We need a rivet for the cam end of a pump's rocking arm. It holds four hardened steel plies together, one of 3 mm and three of 2.5 mm, through 3.3 mm holes. There are two per arm, 15 mm apart along it, or 40,000 a year.

The eccentric runs on the plies' common edge, which passes 5.2 mm from the nearer rivet's centre. The eccentric is wider than the stack, so nothing on the rivet may reach that edge. The edge is ground after riveting.

At worst the eccentric presses on one outer ply alone, with 300 N, at a point 9 mm from one rivet and 6 mm from the other. The plies must not work loose over years at 2,000 strokes a minute in hot oil. They are already hardened when the rivet goes in, and can't be heated again.

The plies can't be heated, so the rivet is set cold and must be soft: C10C, cold headed with one head and a straight shank. The shank goes in at 3.2 mm and swells to fill the 3.3 mm holes as its tail is upset, so the plies can't shift.

The grip is 3 + 3 × 2.5 = 10.5 mm. Both heads finish 5.5 mm across and 1.7 mm high with rounded edges. Their 2.75 mm radius stays 2.4 mm behind the ground edge, clear of the eccentric.

The rivet nearer the load takes 300 × 9/15 = 180 N. Over the filled hole's 8.6 mm² that is 21 MPa of shear, so soft steel is strong enough.

The model, in FreeCAD:

```python
"""Pad rivet."""

import FreeCAD as App
import Part
from FreeCAD import Vector

PLY_T = 2.5
CORE_T = 3
RIVET_HOLE = 3.3
RIVET_HEAD_D = 5.5
RIVET_HEAD_H = 1.7
RIVET_EDGE = 0.9
PAD_GRIP = CORE_T + 3 * PLY_T

grip = PAD_GRIP

r, head = RIVET_HOLE / 2, RIVET_HEAD_D / 2

bottom = Part.makeCylinder(head, RIVET_HEAD_H, Vector(0, 0, -RIVET_HEAD_H))
shank = Part.makeCylinder(r, grip)
top = Part.makeCylinder(head, RIVET_HEAD_H, Vector(0, 0, grip))
rivet = bottom.multiFuse([shank, top]).removeSplitter().Solids[0]

# outer rims of the two heads
rims = [
    e
    for e in rivet.Edges
    if isinstance(e.Curve, Part.Circle)
    and not -0.01 < e.Curve.Center.z < grip + 0.01
]
result = rivet.makeFillet(RIVET_EDGE, rims)
Part.show(result)
```
